Four legs hold a laser scanner above a rover, and each leg is a pair of these side members standing 30 mm apart on a round foot 80 mm across. From the foot's centre, the frame's axis is 700 mm inward, and the underside of the scanner's disc is 670 mm up. Between the pair, 12 mm rungs are welded at heights of 170, 370 and 560 mm, which lie 79, 173 and 261 mm inward. A 30 mm square block, also welded in, fills the top from 45 to 175 mm off the axis. Scanner and disc weigh 18 kg, three times that in shocks. A panoramic camera 105 mm ahead of the axis must see past the legs. Eighty a year.

The rungs set a line leaning 25 degrees inward, and the block needs a level arm at the top, so the member has a knee. Bending a flat bar on edge is hard, and a mitre would put a weld at the knee. Laser-cut from 5 mm S235 plate, leg and arm are one piece, with 5 mm radii at the knee.

Both limbs are 30 mm wide. Each member's share of the shock load is 18 x 9.81 x 3 / 8 = 66 N. Where the block ends, 525 mm from the foot, that makes 35 N m and 46 MPa.

The plate stands in the plane through the frame's axis, so the camera sees it nearly edge-on. From 105 mm ahead of the axis, about 57 mm out of the legs' planes, each member looks 7 to 12 mm wide: more than its 5 mm edge, but far less than its 30 mm face. The foot's end is cut level to stand flat for welding.

CAD program (CadQuery, mm):

```python
"""Leg bar, drawn lying flat: x and y start at the centre of the foot's top, y points up the leg's height and -x toward the frame's axis."""

from math import cos, hypot, radians, tan
import cadquery as cq

FOOT_X = 380
FOOT_Y = 588
FOOT_Z = 860
FOOT_R = hypot(FOOT_X, FOOT_Y)
FRAME_TOP = 1530
FRAME_LEAN = 25
FLAT_W = 30
FLAT_T = 5
ARM_START = 45


def leg_radius(z):
    """How far a leg's middle line lies from the frame's axis at height z above the ground; the foot's top is at FOOT_Z."""
    return FOOT_R - (z - FOOT_Z) * tan(radians(FRAME_LEAN))


half, top = FLAT_W / 2 / cos(radians(FRAME_LEAN)), FRAME_TOP - FOOT_Z
knee = (leg_radius(FRAME_TOP - FLAT_W) - half - FOOT_R, top - FLAT_W)
corner = (leg_radius(FRAME_TOP) + half - FOOT_R, top)

result = (
    cq.Workplane("XY")
    .polyline([(half, 0), corner, (ARM_START - FOOT_R, top), (ARM_START - FOOT_R, top - FLAT_W), knee, (-half, 0)])
    .close()
    .extrude(FLAT_T)
    .edges("|Z")
    .edges(cq.selectors.BoxSelector((knee[0] - 1, knee[1] - 1, 0), (corner[0] + 1, corner[1] + 1, FLAT_T)))
    .fillet(FLAT_T)
)
```
